A pouch cell in a camera base needs a lid that keeps the electronics above from touching it.

Measure from the upright axis (x = y = 0) and the table (z = 0), in mm. The cell is 30 in x by 38 in y and may swell up to z = 14.9. Two tray walls end at that height, one at each end of the cell: 12.5 long in x, with their tops between 19.9 and 20.7 from the axis in y. The lid rests on them and is held there. Sockets and switches with metal underneath hang down to z = 15.6 from a board at z = 17, none of them over the cell's corners. Push-buttons at the -y side come within 24 of the axis when pressed, at the lid's height, and from z = 15.1 up their foam-tipped plungers, at x = ±8.1, reach in to y = -21.1. Four round posts, 4.9 thick at the lid's height, stand at x = ±18.3, y = ±11.8.

The lid carries no load except a light touch from a swollen cell. It must insulate. Quantity: 60,000 a year.

Only 0.7 mm lies between the tray walls and the sockets, so a moulded lid with ribs has no place. A flat piece of 0.25 mm polycarbonate film insulates, leaves 0.4 mm free above it when held by 0.05 mm tape, and is cut in one stroke.

It is 31 wide, to cover the 30 mm cell, and passes between the posts with 0.35 to spare on each side. Its length of 41.8 passes over both wall tops, whose outer edges are 41.4 apart, so tape has the whole top to hold.

Square corners would reach 26 mm from the axis and foul the buttons. Rounded to 7 mm, they reach 23.3, which leaves 0.7 to a pressed button. The straight edge between them leaves only 0.2 to the pressed plungers, whose foam gives if it touches. The rounding bares the cell's own corners by up to 1.3, but no socket or switch hangs over them, and the board is 2.1 above a swollen cell.

The model, in OpenSCAD:

```openscad
// Cell cover, drawn with its underside on z = 0; in the camera it lies on the tray walls, at z = 14.9.

$fn = 96;

cover = [31, 41.8, 0.25];  // a sheet between the cell and the sockets over it
cover_corner = 7;          // its corners clear the pressed buttons

linear_extrude(cover[2])
    offset(r = cover_corner)
        square([cover[0] - 2 * cover_corner, cover[1] - 2 * cover_corner], center = true);
```
